This is the hub of a steering crank that swings on a fixed upright pivot, 160 mm in diameter. Heights count from the thrust washer under the hub.

The pivot's shoulder is 370.5 up. Two bronze bushes, 175 outside and 80 long, are pressed in, one at each end. Three plates will be cut to fit round the hub and welded on: the crank, from 20 to 70, and two cylinder levers, from 229 to 254 and from 336 to 361. The levers' bosses are 300 across, so stay well inside that.

The cylinder turns the levers with up to 72 kNm, and the hub passes it down to the crank. Motion is slow, from -45 to 21 degrees. Both bushes must be greased from one M8 x 1 nipple. It hangs under a vehicle in dirt and salt. Quantity: 300 a year.

Two seats in line and a thick wall point to a turned tube. S355 welds well to the plates, and the tube's own 165 mm bore stays as bought between the seats, which saves boring the full length.

The hub is 370 long, which leaves 0.5 mm of end play under the shoulder. Each end has a seat, 81 deep for the 80 mm bush, with a chamfer to lead it in. The step down to 165 stops a bush that is pressed too far. The crank and the upper lever are welded on right over the seats, which can draw them in and out of line by some tenths of a millimetre, more than a press fit allows. So both seats are turned to 173 only, and are bored in line to 175 once the three plates are on. The chamfers are cut 2 mm deep, of which the boring leaves 1.

The outside is 230. The weakest ring lies just above the crank plate, where the finished bore is still 175: 72 kNm over a torsion modulus of 1.59 million mm³ is 45 MPa.

The space between the bushes is a grease chamber round the pivot. One M8 x 1 nipple hole at mid-height, with a 6 mm way to the bore, fills it and so feeds both bushes.

The model, in CadQuery:

```python
"""Crank hub."""

import cadquery as cq

NIPPLE = 8
GREASE_HOLE = 6
CRANK_HUB_D = 230
CRANK_HUB_H = 370
CRANK_BUSH_D = 175
SEAT_STOCK = 1  # a side, for boring both seats in line after welding


def grease_way(part, d, z):
    """Cuts a nipple's thread and its way to the bore along x from the round part."""
    return (
        part.copyWorkplane(cq.Workplane("YZ", origin=(d / 2, 0, z)))
        .pushPoints([(0, 0)])
        .cboreHole(GREASE_HOLE, NIPPLE, 12, depth=d / 2)  # M8 x 1
    )


def turned(*steps):
    """A round piece, from the (diameter, z) corners of its half section."""
    return (
        cq.Workplane("XZ")
        .polyline([(d / 2, z) for d, z in steps])
        .close()
        .revolve(360, (0, 0, 0), (0, 1, 0))
    )


def make_crank_hub():
    seat, core = CRANK_BUSH_D, CRANK_BUSH_D - 10
    rough, lead = seat - 2 * SEAT_STOCK, 1 + SEAT_STOCK  # the seats as turned, and the depth of their chamfers
    part = turned((seat + 2, 0), (CRANK_HUB_D, 0), (CRANK_HUB_D, CRANK_HUB_H), (seat + 2, CRANK_HUB_H), (rough, CRANK_HUB_H - lead),
                  (rough, CRANK_HUB_H - 81), (core, CRANK_HUB_H - 81), (core, 81), (rough, 81), (rough, lead))
    return grease_way(part, CRANK_HUB_D, CRANK_HUB_H / 2)


result = make_crank_hub()
```
